Two 4 mm side plates of a robot's track unit must be held 93 mm apart, and parallel to each other, by two posts. You design the post.

Each plate has a slot of 12.2 × 9.2 mm for it, with the long side upright, and an M6 button screw with a flange, 13.6 mm across, comes in from outside on the slot's centre. One of the two posts also takes the belt's tensioning screw: M6, running level and at right angles to the post, at mid-length, with a lock nut against the post's side. It pushes with 440 N. Use the same piece in both places.

Wet and gritty surroundings; 1,200 a year.

The nut needs a flat to lock against, so I start from hexagon bar, 16 across flats, sawn and faced. Round bar would need a flat milled on it.

Each end has a milled tenon, 12 × 9 and 3.5 long. It places the plate and stops the post from turning, which a plain screw couldn't do. The shoulders stand 93 apart and set the plates' distance. As the tenon is 0.5 shorter than the plate is thick, the M6 screw always clamps the plate; its flange reaches 2.2 past the slot's long sides, where a plain head of 10.5 would catch only 0.65. The end threads are 18 deep.

The tensioning screw's thread goes through the middle, from flat to flat, and so has 16 mm of length. There the post bends most: 440 × 93 / 4 = 10.2 N m. With the hole taken off, that is about 43 MPa, far below what 6061-T6 bears. The finish is anodised.

CAD program (CadQuery, mm):

```python
"""Track post, drawn standing on end: z = 0 is one shoulder, x points up in the robot, and the tensioning screw runs along y."""

import math
import cadquery as cq

PITCH = {2.5: 0.45, 3: 0.5, 4: 0.7, 5: 0.8, 6: 1.0, 8: 1.25}
PLATE = 4
TUB_X = 142
TRACK_IN, TRACK_OUT = TUB_X + PLATE, 239  # the faces of the two plates that look at the belt
TRACK_W = TRACK_OUT - TRACK_IN
POST_AF = 16
TENON = (12, 9, 3.5)


def tap(d, depth, extra=3):
    """Blind threads, drilled some pitches deeper."""
    pitch = PITCH[d]
    core = round(d - pitch, 1)
    bottom = depth + extra * pitch
    return (
        cq.Workplane("XZ")
        .polyline([
            (0, 0),
            (d / 2, 0),
            (d / 2, -depth),
            (core / 2, -depth),
            (core / 2, -bottom),
            (0, -bottom - 0.3 * core),  # a blind hole ends in the drill's point
        ])
        .close()
        .revolve(360, (0, 0, 0), (0, 1, 0))
    )


END_THREAD = {4: 10, 6: 18}

tenon = (
    cq.Workplane("XY", origin=(0, 0, -TENON[2]))
    .rect(TENON[0], TENON[1])
    .extrude(TRACK_W + 2 * TENON[2])
    .edges("|Z")
    .fillet(2)
)
thread = tap(6, END_THREAD[6])
screw_hole = (
    cq.Workplane("XZ", origin=(0, 0, TRACK_W / 2))
    .circle(6 / 2)
    .extrude(POST_AF, both=True)
)

post = (
    cq.Workplane("XY")
    .polygon(6, 2 * POST_AF / math.sqrt(3))
    .extrude(TRACK_W)
    .union(tenon)
    .cut(thread.translate((0, 0, TRACK_W + TENON[2])))
    .cut(thread.rotate((0, 0, 0), (1, 0, 0), 180).translate((0, 0, -TENON[2])))
    .cut(screw_hole)
)

result = post
```
